A switch pusher needs 100,000 of these a year to carry its finger 20 mm down and back, at 10 N rated and 20 N stalled, acting 1.85 behind the front. From the middle of the front's lower edge (mm, at rest), greased ABS grooves guide it 2.6 to 4.26 behind, out to y ±7.4, from z 0 to 13, through a front slot 12.1 wide; a ceiling at z 24.7 and a ledge at z 1.3, solid at y ±1.25 to 2.6 behind the grooves, can stop it. It is driven by a 12-tooth pinion, module 0.4, shift +0.3, axis 7.22 behind at z 4.1, toothed at y ±2.9 to 5.7, with a neck 2.8 in diameter between; the finger's I-shaped key enters from the front at z 0, 8.84 wide, 5.92 high, 3 deep, with bars 1.92 and 1.84 high, a 4.04 waist, notches 1.1 deep in its upper rear corners beyond y ±2.8, and a 1.8 wide top tongue that hooks behind a back 4.2 deep.

Sliding on ABS under load calls for acetal, and one moulding can hold racks, guides and pocket.

The body is 11.8 mm wide and 24.7 mm high, so its top meets the ceiling at the upper stop. Flanges 14.6 mm wide and 1.5 mm thick run in the grooves with 0.16 mm of play. Nineteen teeth at 1.257 mm pitch cover 22.6 mm, enough for the stroke. They form two racks, each 3 mm wide, so that the pinion holds both sides level when little of the slider is still guided.

A lug at z 21.3 comes down on the ledge after exactly 20 mm. A channel between the racks leaves a front wall of 2.4 mm.

Where the key's notches narrow them, the pocket's shoulders still bear on 2 × (2.3 × 3 − 1.6 × 1.1) = 10 mm², or 2 MPa at 20 N. Two wards fill the key's notches, so a reversed key won't enter, and a window lets the tongue through.

CAD program (build123d, mm):

```python
"""Slider. Its front faces +x; the brief's datum, the middle of the front's lower edge, is at (18.6, 0, 12)."""

from math import cos, pi, radians, sin, tan
from build123d import *

HEIGHT = 38
TOP_WALL = 1.3
CEILING_Z = HEIGHT - TOP_WALL
INNER_R = 0.4  # inside corners of the mouldings
STEP_Z = 12
MODULE = 0.4
PRESSURE_ANGLE = 20
RACK_TEETH = 19
MOULDED_BACKLASH = 0.08
PITCH = pi * MODULE
STROKE = 20
SLIDER_W = 11.8
FACE_X = 18.6
SLIDER_BACK_X = 14.4
SLIDER_WALL = 2.4
GUIDE_Y = 7.3
GUIDE_T = 1.5
RACK_W = 3  # one rack on each side wall keeps the slider square at full stroke
RACK_Y = SLIDER_W / 2 - RACK_W
RACK_LINE_X = SLIDER_BACK_X - 1.25 * MODULE
TOP_TOOTH_Z = CEILING_Z - 0.55
LUG_X, LUG_W, LUG_T = 13.3, 5, 1.3  # lower stop
KEY_W, KEY_H, KEY_BAR, KEY_WAIST, KEY_R = 9, 6, 2, 4.2, 0.4
KEY_DEPTH = 3
KEY_GAP = 0.08
WARD_Y, WARD_H = 3, 1  # steps in the pocket's floor, which keep out a key that is turned back to front
LATCH_W = 1.8
LATCH_T = 0.9
LATCH_ROOM = 0.7
CHASSIS_WALL = 1.3
LEDGE_Z = STEP_Z + CHASSIS_WALL
SIDES = (1, -1)


def patch(xs, ys, z):
    """A level rectangle between two x and two y."""
    with BuildSketch(Plane.XY.offset(z)) as outline:
        with Locations((sum(xs) / 2, sum(ys) / 2)):
            Rectangle(abs(xs[1] - xs[0]), abs(ys[1] - ys[0]))
    return outline.sketch


def figure(plane, points):
    """A polygon on a plane, drawn anticlockwise whichever way its corners are listed."""
    turning = sum(a[0] * b[1] - a[1] * b[0] for a, b in zip(points, points[1:] + points[:1]))
    with BuildSketch(plane) as outline:
        with BuildLine():
            Polyline(*(points if turning > 0 else points[::-1]), close=True)
        make_face()
    return outline.sketch


def key_outline(plane, gap=0):
    """The I-shaped pocket, or with a gap all round the key that goes into it."""
    wide, waist = KEY_W / 2 - gap, KEY_WAIST / 2 - gap
    foot, head = KEY_BAR - gap, KEY_H - KEY_BAR + gap
    right = [(wide, 0), (wide, foot), (waist, foot), (waist, head), (wide, head), (wide, KEY_H - gap)]
    with BuildSketch(plane) as outline:
        with BuildLine():
            Polyline(*right, *[(-y, z) for y, z in reversed(right)], close=True)
        make_face()
        fillet(outline.vertices().filter_by(lambda corner: corner.Y > 1), KEY_R)
    return outline.sketch


def rack_gap():
    """The space between two teeth of a rack, with its fully rounded root."""
    pressure = radians(PRESSURE_ANGLE)
    mouth_x = RACK_LINE_X - 1.1 * MODULE
    mouth, root = (PITCH / 4 + MOULDED_BACKLASH / 2 + (RACK_LINE_X - x) * tan(pressure) for x in (mouth_x, SLIDER_BACK_X))
    with BuildSketch() as gap:
        with BuildLine():
            Polyline((SLIDER_BACK_X, root), (mouth_x, mouth), (mouth_x, -mouth), (SLIDER_BACK_X, -root))
            ThreePointArc((SLIDER_BACK_X, -root), (SLIDER_BACK_X + root * (1 - sin(pressure)) / cos(pressure), 0), (SLIDER_BACK_X, root))
        make_face()
    return gap.sketch


gap = rack_gap()
length = CEILING_Z - STEP_Z
sides = (-SLIDER_W / 2, SLIDER_W / 2)
channel_z, lug_z = STEP_Z + KEY_H + SLIDER_WALL, LEDGE_Z + STROKE
low_tooth_z, tip_x = TOP_TOOTH_Z - (RACK_TEETH - 1) * PITCH, RACK_LINE_X - MODULE
root, tip = (PITCH / 4 - MOULDED_BACKLASH / 2 + (x - RACK_LINE_X) * tan(radians(PRESSURE_ANGLE)) for x in (SLIDER_BACK_X, tip_x))
with BuildPart() as slider:
    extrude(patch((SLIDER_BACK_X, FACE_X), sides, STEP_Z), length)
    # Guide flanges, led in at their lower ends
    flange = [(GUIDE_Y - 0.4, STEP_Z), (GUIDE_Y, STEP_Z + 0.7), (GUIDE_Y, CEILING_Z)]
    extrude(figure(Plane.YZ.offset(SLIDER_BACK_X), flange + [(-y, z) for y, z in reversed(flange)]), GUIDE_T, dir=(1, 0, 0))
    # Channel between the racks, crossed by a web that carries the stop lug
    for low, high in ((channel_z, lug_z), (lug_z + LUG_T, CEILING_Z - 0.9)):
        extrude(patch((SLIDER_BACK_X, FACE_X - SLIDER_WALL), (-RACK_Y, RACK_Y), low), high - low, mode=Mode.SUBTRACT)
        fillet(slider.edges(Select.LAST).filter_by_position(Axis.X, SLIDER_BACK_X + 0.1, FACE_X), INNER_R)
    extrude(patch((LUG_X, SLIDER_BACK_X), (-LUG_W / 2, LUG_W / 2), lug_z), LUG_T)
    # Racks
    bar = [(SLIDER_BACK_X, low_tooth_z - root), (SLIDER_BACK_X, TOP_TOOTH_Z + root), (tip_x, TOP_TOOTH_Z + tip), (tip_x, low_tooth_z - tip)]
    for side in SIDES:
        outer = Plane.XZ.offset(-side * SLIDER_W / 2)
        extrude(figure(outer, bar), RACK_W, dir=(0, -side, 0))
        with BuildSketch(outer):
            with Locations(*[(0, low_tooth_z + (k + 0.5) * PITCH) for k in range(RACK_TEETH - 1)]):
                add(gap)
        extrude(amount=RACK_W + 0.2, dir=(0, -side, 0), mode=Mode.SUBTRACT)
    # Pocket for the finger's key with its two wards, and the window for its tongue
    extrude(key_outline(Plane((FACE_X, 0, STEP_Z), x_dir=(0, 1, 0), z_dir=(1, 0, 0))), -KEY_DEPTH, mode=Mode.SUBTRACT)
    for side in SIDES:
        extrude(patch((FACE_X - KEY_DEPTH, FACE_X - KEY_DEPTH + WARD_H), (side * WARD_Y, side * KEY_W / 2), STEP_Z + KEY_H), -KEY_BAR)
    window = patch((SLIDER_BACK_X, FACE_X - KEY_DEPTH), (-LATCH_W / 2 - 0.25, LATCH_W / 2 + 0.25), STEP_Z + KEY_H)
    extrude(window, -KEY_GAP - LATCH_T - LATCH_ROOM - 0.1, mode=Mode.SUBTRACT)

result = slider.part
```
